A toy robot's drooping ears end in glowing green tips, and children will pull them. Heights in mm are from the ear's flat lower end, on the ear's axis.

- The ear is about 17 across at its end. It consists of two half shells that close on the tip.
- Together they form a floor 2.2 thick with an 11.2 hole. The floor rises by 1° from the joint to the front and back. A slot 12.9 long and 2.1 wide crosses the hole along the joint.
- A screw housing crosses the ear 8 above the end. Stay below it, with room for a two-wire lead.
- The tip holds a 3 mm LED, pointing down, with a 3.8 flange. The lead leaves upward and must not be twisted.
- The tip hangs no more than 18 below the ear, with a rounded end.
- It takes a 90 N downward pull and an 850 mm drop.
- Two per toy: 200,000 a year.

Because the ear closes round the tip, a plain collar can hold it without glue or snaps. The neck is 11 mm across and the collar 12.8 mm, so the collar reaches 0.8 mm over the hole's edge, except at the slot. Its chamfer takes 0.4 mm of that, and the rounding at the top of the neck takes another 0.1 mm. The 0.3 mm left to bear comes to some 9.8 mm² in all. Even if just a third of it touches, 90 N gives 28 MPa, about two thirds of the yield stress of the ear's ABS. The collar starts 2.4 mm up, which leaves 0.2 mm of play on the floor at the joint and 0.1 mm at the front and back. Two keys on the neck fit the cross slot and stop the tip from turning and twisting the wires.

Translucent green polycarbonate passes the light and is tough enough for pulls and drops, but only with rounded corners: it cracks from sharp ones, so both ends of the neck have a radius of 0.2 mm. A sharp hole would meet the upper rounding 0.03 mm before the collar bears, so a 0.1 mm chamfer on the hole's upper edge is asked of the ear shells' designer, before the moulds are made. The keys' inner corners get 0.1 mm from rounded edges on the slides, as much as the slot has room for. The bore leaves about 1.2 mm of wall in the neck: 90 N over some 38 mm² is 2.4 MPa. The bore continues to 12.4 mm below the ear, inside a tip that hangs 15.1 mm below it and is 18.8 mm long in all.

Four ribs, 1 mm thick, centre the LED and carry its flange 2 mm below the ear's end, which leaves room above for the lead. A drop of glue keeps the LED from lifting off them. The cavity forms the visible tip without a seam. Two slides form the neck under the collar.

The model, in FreeCAD:

```python
"""Ear tip."""

import math

import FreeCAD as App
import Part
from FreeCAD import Vector

WALL = 2.2
PLAY = 0.1
RIB_DRAFT = 0.6
TIP_LINE = [(8.4, 0), (7, -4.7), (5.6, -9.3), (3.4, -13.4), (0, -15.1)]
TIP_NECK, TIP_COLLAR, TIP_COLLAR_T, TIP_CHAMFER, TIP_KEY, TIP_BORE, LAMP_D = 11, 12.8, 1.3, 0.4, 2, 8.6, 3
TIP_COLLAR_Z = WALL + 2 * PLAY
TIP_ROUND = 0.2  # at both ends of the neck, for polycarbonate cracks from sharp corners
LAMP_Z = -2  # the lamp's seat in the tip, low enough for its lead to pass under the ear's screw well


def spline(points, start, end):  # in the XZ plane, with the tangents at its ends
    curve = Part.BSplineCurve()
    curve.interpolate(Points=[Vector(x, 0, z) for x, z in points],
                      InitialTangent=Vector(start[0], 0, start[1]), FinalTangent=Vector(end[0], 0, end[1]))
    return curve.toShape()


def polyline(points):  # in the XZ plane
    return Part.makePolygon([Vector(x, 0, z) for x, z in points]).Edges


def turn(edges):  # a closed profile around the Z axis
    return Part.Face(Part.Wire(edges)).revolve(Vector(0, 0, 0), Vector(0, 0, 1), 360)


def rib_outline(z, grow):
    x0, x1, y = LAMP_D / 2 - grow, LAMP_D / 2 + 4 + grow, 0.5 + grow
    return Part.makePolygon([Vector(x0, -y, z), Vector(x1, -y, z), Vector(x1, y, z), Vector(x0, y, z), Vector(x0, -y, z)])


def tip_hollow():  # the core of an ear tip, with slots for the four ribs that carry the lamp
    top = TIP_COLLAR_Z + TIP_COLLAR_T
    hollow = turn(polyline([(0, -12.4), (0, top), (TIP_BORE / 2, top), (TIP_BORE / 2 - 0.2, -4)])
                  + [spline([(TIP_BORE / 2 - 0.2, -4), (3.2, -8.6), (0, -12.4)], (-0.05, -1), (-1, 0))])
    depth = 16
    rib = Part.makeLoft([rib_outline(LAMP_Z, 0),
                         rib_outline(LAMP_Z - depth, depth * math.tan(math.radians(RIB_DRAFT)))], True, True)
    for i in range(4):
        hollow = hollow.cut(rib.rotated(Vector(0, 0, 0), Vector(0, 0, 1), 45 + 90 * i))
    return hollow


top = TIP_COLLAR_Z + TIP_COLLAR_T
tip = turn([spline(TIP_LINE, (-0.3, -1), (-1, 0))]
           + polyline([TIP_LINE[0], (TIP_NECK / 2, 0), (TIP_NECK / 2, TIP_COLLAR_Z), (TIP_COLLAR / 2 - TIP_CHAMFER, TIP_COLLAR_Z),
                       (TIP_COLLAR / 2, TIP_COLLAR_Z + TIP_CHAMFER), (TIP_COLLAR / 2, top), (0, top), TIP_LINE[-1]]))
neck_ends = [e for e in tip.Edges if not e.Degenerated and isinstance(e.Curve, Part.Circle)
             and abs(e.Curve.Radius - TIP_NECK / 2) < 0.001]
tip = tip.makeFillet(TIP_ROUND, neck_ends)  # the neck's two ends
# The slides' rounded edges give the keys' inner corners a radius of 0.1
key_l = TIP_COLLAR - 2 * PLAY
keys = Part.makeBox(key_l, TIP_KEY, TIP_COLLAR_Z + TIP_CHAMFER + PLAY,
                    Vector(-key_l / 2, -TIP_KEY / 2, 0))  # two keys on the neck keep the lamp's wires from twisting
tip = tip.fuse(keys).removeSplitter()
tip = tip.cut(tip_hollow())

result = tip
Part.show(result)
```
